Where a servo's flat lead leaves its aluminium case, it must be sealed against splashes and kept from chafing or being pulled out. The case wall is 1.3 mm thick and has a notch 6 mm wide and 3.5 mm high, open at the bottom edge, which a flat cover with a soft gasket closes; the lead's axis is 1.8 mm above that edge, and its three bonded cores are 1.25 mm across at 1.3 mm pitch. Outside there is a space 10 mm wide and 5 mm deep, grease and fuel may splash on it, and 30,000 a year are wanted.

Oil and fuel point to NBR, compression moulded round a core pin with the lead's own section.

The part in the wall is 6.4 × 3.9 mm for a 6 × 3.5 mm notch. That 0.4 mm squeezes the rubber beside the cores by about 15% each way. Its flat base lies level with the case edge, so the cover's gasket seals against it.

The core holes are 1.1 mm across and grip the 1.25 mm cores. A slot joins them to suit the bonded ribbon, which is glued in.

Flanges 0.8 mm thick stand inside and outside the wall and overlap the notch by 1.1 mm at the sides and top. A pull on the lead therefore goes into the case.

A snout reaches 3 mm out and tapers from 6 × 3.2 to 5.5 × 2.8 mm, so the lead does not bend sharply at the metal edge.

The part in CadQuery (millimetres):

```python
"""Grommet. Its origin is on the lead's axis, in the outer face of the case."""

import cadquery as cq

bottom_h = 4.5
case_wall = 1.3
core_d, core_pitch, lead_z = 1.25, 1.3, 6.3
notch_w, notch_h, flange_t, flange, snout_l = 6, 3.5, 0.8, 1.1, 3
grommet_squeeze, lead_grip = 0.4, 0.15  # 15% of the rubber each way, and its bore's grip on the cores

lead_section = (
    cq.Sketch()
    .rarray(core_pitch, 1, 3, 1)
    .circle((core_d - lead_grip) / 2)
    .reset()
    .rect(2 * core_pitch, core_d / 2)
    .clean()
)


below = lead_z - bottom_h
base = (True, False)
grommet = (
    cq.Workplane("XZ", origin=(0, 0, -below))
    .rect(notch_w + grommet_squeeze, notch_h + grommet_squeeze, centered=base)
    .extrude(case_wall)
)
for y in (-case_wall, flange_t):
    grommet = grommet.union(
        cq.Workplane("XZ", origin=(0, y, -below))
        .rect(notch_w + 2 * flange, notch_h + flange, centered=base)
        .extrude(flange_t)
        .edges("|Y and >Z")
        .fillet(0.8)
    )

snout_root = cq.Sketch().rect(notch_w, 3.2).vertices().fillet(0.8).reset()
snout_end = cq.Sketch().rect(notch_w - 0.5, 2.8).vertices().fillet(0.8).reset()
snout = (
    cq.Workplane("XZ", origin=(0, snout_l, 0))
    .placeSketch(snout_end, snout_root.moved(cq.Location((0, 0, snout_l - flange_t))))
    .loft()
)
lead = cq.Workplane("XZ").placeSketch(lead_section).extrude(snout_l + 1, both=True)

result = grommet.union(snout).cut(lead)
```
